We need the roof of a quadcopter body, which is also its battery tray. The battery weighs 3.4 kg, is strapped on, and presses with 120 N at full thrust. It lies aft of y 225, and nothing may stand proud under it.

Datum: the middle of the motor axes, y to the nose, in mm. The part rests on ten 6 mm posts, tapped M3, at (±33, 292), (0, 236), (±34, 182), (±37.5, 46), (0, -36) and (±26.5, -189).

A camera lens at (0, 300), 25.5 below the underside, must see 45° up, straight ahead. The battery lead comes up on the centre line at the tail, where a housing supports the plate's end.

Stay 20 mm clear of the propellers, which sweep a radius of 190.5 about (±260, ±219). Belly landings at 0.8 m/s push the posts up into the part. 300 a year, used in all weathers.

Landing sets the strength here, not flight: the battery's mass comes down while the posts push up. That calls for 7075-T6, anodised after routing, since the bare alloy corrodes in the wet. At 2.5 mm it still takes an M3 countersink, whose cone uses 1.7 mm. The seven screws under the battery are sunk flush, and the three at the nose have plain holes.

The underside is pocketed to 0.8 mm, with 9 mm bosses at the posts. The tail and rear-root posts bend the plate most, so theirs are 16 mm. From each tail boss a 6 mm beam runs forward along the edge, and shorter beams cross the two posts on the centre line.

Large windows save mass and let the straps through. The nose is notched back to y 313.5, which opens the lens's view to atan(25.5 / 13.5) = 62° up. A second notch at the tail passes the battery lead. The edge stays about 26 mm from the propellers at its closest. Routing suits the number, with one turn-over for the countersinks.

The model, in build123d:

```python
"""Top plate."""

from build123d import *

PLATE = 2.5
UP = (0, 0, 1)
FLOOR = 0.8
RIM = 1.1  # stays at full thickness along every edge
RIB = 1.2
BEAM = 6  # the wide ribs that carry the battery's post and a landing on nose or tail
POCKET_CORNER = 1.7
SMALLEST_POCKET = 20  # mm2 that the cutter's centre can sweep
POST_BOSS = 9
WIDE_POST_BOSS = 16  # in the top plate, which the tail's and the rear roots' posts bend in a landing
M3_CLEAR = 3.2
SINK_HOLE = 3.4  # ISO 10642 M3: the cone takes two thirds of the plate
SINK = 6.75


def pair(x, y):
    return [(x, y), (-x, y)]


NOSE_POSTS = pair(33, 292)
FRONT_POST = [(0, 236)]
FRONT_ROOT_POSTS = pair(34, 182)
REAR_ROOT_POSTS = pair(37.5, 46)
REAR_POST = [(0, -36)]
TAIL_POSTS = pair(26.5, -189)
ROOT_POSTS = FRONT_ROOT_POSTS + REAR_ROOT_POSTS
POSTS = NOSE_POSTS + FRONT_POST + ROOT_POSTS + REAR_POST + TAIL_POSTS
TOP_EDGE = [(17, 313.5, 7), (20.5, 327, 1), (39, 321, 12), (46.5, 283, 1.5), (37, 271, 18), (34, 234, 200),
            (38, 197, 18), (46, 188, 3), (48, 170, 3), (36.5, 156, 10), (36, 112, 200), (38.5, 70, 12),
            (52.5, 53.5, 1.5), (47, 30.5, 1.5), (39.5, 21, 8), (37, -8, 100), (35, -36, 1.5), (32.5, -39.5, 2),
            (31.5, -145, 35), (42.5, -163, 1)]
TOP_TAIL = [(35.5, -200.5, 1), (29.5, -204, 1), (16, -194, 1)]
TOP_NOTCH = [(11, -171, 2), (0, -166.5, 4)]
TOP_WINDOWS = [  # from nose to tail; the battery straps pass through them
    [(2, 302, 3), (14.5, 291, 7), (19.5, 256.5, 2), (10, 247.5, 4), (2, 247.5, 2)],
    [(2.7, 230.5, 5), (17, 225, 5), (20.5, 206.5, 3), (9, 197, 5), (2.7, 200, 4)],
    [(26.5, 158, 5), (26.5, 77, 5), (2.7, 117.5, 4)],
    [(4.3, 51.5, 4), (30, 34.5, 2), (23.3, 20, 20), (21, -11.5, 3), (4.3, -26.5, 3.5)],
    [(19.7, -38, 3.5), (19.3, -91.5, 2), (11.5, -99.5, 3), (7, -96, 2), (7, -69.5, 1.5), (3.2, -66, 2), (3.2, -57.5, 5)],
    [(21.5, -98.5, 5.5), (21.5, -160, 5.5), (3, -143.5, 5), (3, -113, 5)]]
TOP_WEB = [[(24, 169.5, 4.5), (0, 127, 4.5)], [(0, 108, 4.5), (24, 65, 4.5)]]  # the two triangles on the centre line
NOSE_BEAM = [(0, 224), (0, 247)]  # over the front post, which bends the plate when the nose lands first
TOP_RIBS = [[(0, 170), (0, 247)], [(12, 198), FRONT_ROOT_POSTS[0], (47, 175)], [(14, 286), NOSE_POSTS[0], (21, 326)],
            [(22, 91), (22.5, 77), REAR_ROOT_POSTS[0], (48, 35)], [(0, 65), REAR_POST[0]], [(19, -155), TAIL_POSTS[0], (29.5, -203)]]
TOP_BEAMS = [NOSE_BEAM, [(0, -15), (0, -70)], [(30, -36), REAR_POST[0], (8, -46)], [(32, -70), (31.5, -135), TAIL_POSTS[0]]]


def both_sides(half):
    """A right half and its mirror image, as one ring of corners."""
    return half + [(-x, y, r) for x, y, r in reversed(half) if x]


def outline(corners):
    """The face inside a ring of corners, each rounded to its own radius."""
    with BuildSketch() as shape:
        with BuildLine():
            Polyline([corner[:2] for corner in corners], close=True)
        make_face()
        for x, y, radius in corners:
            if radius:
                fillet(shape.vertices().sort_by_distance((x, y, 0))[0], radius)
    return shape.sketch


def left_and_right(windows):
    return [outline([(side * x, y, r) for x, y, r in window]) for window in windows for side in (1, -1)]


def grown(wire, distance):
    return Face(wire.offset_2d(distance))


def ribs(runs, width=RIB):
    """A bar from each point of a run to the next."""
    return [grown(Wire([Edge.make_line(a, b)]), width / 2) for run in runs for a, b in zip(run, run[1:])]


def mirrored(runs):
    return runs + [[(-x, y) for x, y in run] for run in runs if any(x for x, _ in run)]


def bosses(spots, d):
    return [Face(Wire.make_circle(d / 2, Plane((x, y, 0)))) for x, y in spots]


def pocket_wall(path, bay):
    """The wall that a cutter leaves when its centre runs round one boundary of a bay."""
    edges = [edge for edge in path.order_edges() if edge.length > 0.02]
    first = edges[0]
    outward = Vector(0, 0, -1 if bay.is_inside(first @ 0.5 + (first % 0.5).cross(Vector(0, 0, 0.01))) else 1)
    runs = [[edge @ t + (edge % t).cross(outward) * POCKET_CORNER for t in (0, 0.5, 1)] for edge in edges]
    wall = []
    for edge, (start, middle, end), (following, _, _) in zip(edges, runs, runs[1:] + runs[:1]):
        corner = (end - following).length > 0.02
        end = end if corner else following
        wall.append(Edge.make_three_point_arc(start, middle, end) if edge.geom_type == GeomType.CIRCLE else Edge.make_line(start, end))
        if corner:
            wall.append(Edge.make_tangent_arc(end, edge % 1, following))
    return Wire(wall)


def pockets(face, solid=()):
    """All of a face but its rims and the solid shapes, with round corners."""
    with BuildSketch() as room:  # for the cutter's centre
        add(grown(face.outer_wire(), -RIM - POCKET_CORNER))
        add([grown(window, RIM + POCKET_CORNER) for window in face.inner_wires()]
            + [grown(shape.outer_wire(), POCKET_CORNER) for shape in solid], mode=Mode.SUBTRACT)
    with BuildSketch() as cut:
        add([Face(pocket_wall(bay.outer_wire(), bay), [pocket_wall(island, bay) for island in bay.inner_wires()])
             for bay in room.faces() if bay.area > SMALLEST_POCKET])
    return cut.sketch


with BuildPart() as plate:
    with BuildSketch() as plan:
        add(outline(both_sides(TOP_EDGE + TOP_TAIL + TOP_NOTCH)))
        add(left_and_right(TOP_WINDOWS), mode=Mode.SUBTRACT)
        add([outline(both_sides(window)) for window in TOP_WEB], mode=Mode.SUBTRACT)
    extrude(amount=PLATE)
    with Locations(NOSE_POSTS + FRONT_POST):
        Hole(M3_CLEAR / 2)
    with Locations(Plane.XY.offset(PLATE)), Locations(ROOT_POSTS + REAR_POST + TAIL_POSTS):
        CounterSinkHole(SINK_HOLE / 2, SINK / 2, counter_sink_angle=90)  # flush, under the battery
    solid = (bosses(POSTS, POST_BOSS) + bosses(REAR_ROOT_POSTS + TAIL_POSTS, WIDE_POST_BOSS) + ribs(mirrored(TOP_RIBS))
             + ribs(mirrored(TOP_BEAMS), BEAM))
    extrude(pockets(plan.face(), solid), PLATE - FLOOR, dir=UP, mode=Mode.SUBTRACT)

result = plate.part
```
